Under a robot's elbow, a fixed pin steadies the turning forearm hub through a 6205 ball bearing, 25 x 52 x 15 mm, and a part is needed to hold that bearing in the hub. From the hub's lower face, the bearing reaches from 0 to 15 mm up. The hub has a 150 mm register 8 mm deep, six M5 threads on a 136 mm circle, and a 126 mm bore above. The radial load is 5 kN at most, and no axial load may arise. A 6 mm setting pin comes up from the fixed side, 55 mm from the axis, to mark the stretched arm; it then stands opposite the forearm, in line with one of the threads. Sixty a year.

The bearing's seat must run true to the register, so both are turned on one piece of C45.

The flange is 8 mm thick and fills the register, and six countersunk M5 screws leave its lower face flat. A boss of 70 mm rises to 20 mm inside the hub's bore and holds the bearing's outer ring. At 5 kN the ring presses on its seat with 5,000 / (52 × 15) = 6.4 MPa.

No axial load may arise, so the bearing may only guide the hub sideways. The seat is 52.02 mm, a sliding fit, and 17.5 mm deep. The ring can therefore shift by 2.5 mm before it meets the lip.

A 6 mm hole at 55 mm radius takes the setting pin. It lies clear between the boss and the screw heads.

The model, in build123d:

```python
"""Hub cover."""

import math
from build123d import *

CLEAR = {3: 3.4, 4: 4.5, 5: 5.5, 6: 6.6, 8: 9, 10: 11, 12: 13.5, 16: 17.5, 20: 22}
COUNTERSUNK = 2.24  # ISO 10642 head, in diameters
PLAY = 0.05
LEAD = 0.8
UP = (0, 0, 1)
DOWN = (0, 0, -1)
FRONT = (1, 0, 0)
FAR = (0, 1, 0)


def circle_of(diameter, count, first=0.0, centre=(0, 0)):
    turns = [math.radians(first + 360 * k / count) for k in range(count)]
    return [(centre[0] + diameter / 2 * math.cos(a), centre[1] + diameter / 2 * math.sin(a)) for a in turns]


SMALL_BEARING = (25, 52, 15)  # 6205-2RS C3
FLOATING_SEAT = SMALL_BEARING[1] + 0.02
FLOAT = 2.5
MASTER_R, MASTER_D = 55, 6  # a pin passes from the fixed side into the cover when the arm is stretched: the elbow's zero
COVER_D = 150
COVER_T = 8
COVER_SCREWS = circle_of(136, 6)


def at(point, way=UP, x=None):
    """A place whose z points that way."""
    return Plane(origin=point, x_dir=x or (FAR if abs(way[0]) > 0.99 else Vector(*FRONT) - Vector(*way) * way[0]), z_dir=way).location


def below(points, z):
    return [at((*p, z), DOWN) for p in points]


def half_section(*points):
    """Radius and height of each corner, ready to revolve."""
    return Plane.XZ * Face(Wire.make_polygon([(r, z, 0) for r, z in points]))


class Drilled(BasePartObject):
    """A hole down from the surface, with a counterbore (diameter, depth), a countersink or the drill's point."""

    def __init__(self, d, depth, counterbore=None, countersink=None, point=False):
        mouth = [(d / 2, 0)]
        if counterbore:
            mouth = [(counterbore[0] / 2, 0), (counterbore[0] / 2, -counterbore[1]), (d / 2, -counterbore[1])]
        if countersink:
            mouth = [(countersink / 2, 0), (d / 2, (d - countersink) / 2)]
        super().__init__(Solid.revolve(half_section((0, 0), *mouth, (d / 2, -depth), (0, -depth - 0.3 * d * point)), 360, Axis.Z), mode=Mode.SUBTRACT)


def holes(points, d):
    """Through holes along z in the piece that is being built."""
    with Locations(*points):
        Hole(d / 2)


def drilled(places, d, depth, **mouth):
    with Locations(*places):
        Drilled(d, depth, **mouth)


rim, seat, depth = (COVER_D - PLAY) / 2, FLOATING_SEAT / 2, SMALL_BEARING[2] + FLOAT
with BuildPart() as cover:
    revolve(half_section((seat + LEAD, 0), (rim, 0), (rim, COVER_T - LEAD), (rim - LEAD, COVER_T), (35, COVER_T), (35, 19), (34, 20), (23, 20), (23, depth), (seat, depth), (seat, LEAD)), Axis.Z)
    drilled(below(COVER_SCREWS, 0), CLEAR[5], COVER_T, countersink=5 * COUNTERSUNK)
    holes([(-MASTER_R, 0)], MASTER_D)

result = cover.part
```
